A remote-controlled toy receives its infrared commands through a small red window in its back, facing forward. This part is that window.

Distances run inward from the step in its bore:

- In front of the step the bore is 3.4 mm in diameter and 2.1 mm deep. Behind it, the bore through the wall is 3.08 mm.
- The receiver's round lens, 1.9 mm in radius, has its tip 5.55 mm behind the step, on the bore's axis. It stands on a circuit board in the other half of the body, and the two meet only when the body is closed. They must not touch.
- As much as possible of the 940 nm light that enters must reach the lens.
- The window must look red, stay below the surface round it, and survive falls from a table.

The toy needs one, so 100,000 a year.

Behind a plain disc, light from straight ahead would reach the lens, but slanting light would miss it: at 30° it is 3.2 mm off the axis after 5.55 mm, and the lens is only 1.9 mm in radius. So the window carries its own light pipe: a stem 3 mm in diameter and 5.3 mm long on its back. It ends 0.25 mm short of the lens, which keeps the two apart when the body closes.

Red polycarbonate passes 940 nm and is tough. It is injection moulded in a polished cavity, since rough faces would scatter the light.

The head is 3.32 mm across, an easy fit in the 3.4 mm bore, and is glued in against the step. At 1.8 mm thick it lies 0.3 mm below the mouth. Its front edge is rounded by 1.1 mm. The stem tapers by 0.55° so that it leaves the mould, and a 0.1 mm chamfer at its end helps it into the 3.08 mm bore.

The part in CadQuery (millimetres):

```python
"""Window. z = 0 is the step in the bore, and z runs outward: the head lies at +z, the stem at -z."""

import math
import cadquery as cq

WINDOW_D = 3.4
WINDOW_L = 1.8
PIPE_D, PIPE_L = 3, 5.3
PIPE_DRAFT = 0.55

pipe_end_r = PIPE_D / 2 - PIPE_L * math.tan(math.radians(PIPE_DRAFT))

stem = (
    cq.Workplane("XZ")
    .polyline([(0, 0), (PIPE_D / 2, 0), (pipe_end_r, -PIPE_L), (0, -PIPE_L)])
    .close()
    .revolve(360, (0, 0, 0), (0, 1, 0))
)

window = (
    cq.Workplane("XY")
    .circle(WINDOW_D / 2 - 0.04)
    .extrude(WINDOW_L)
    .faces(">Z")
    .edges()
    .fillet(1.1)
    .union(stem)
    .faces("<Z")
    .edges()
    .chamfer(0.1)
)

result = window
```
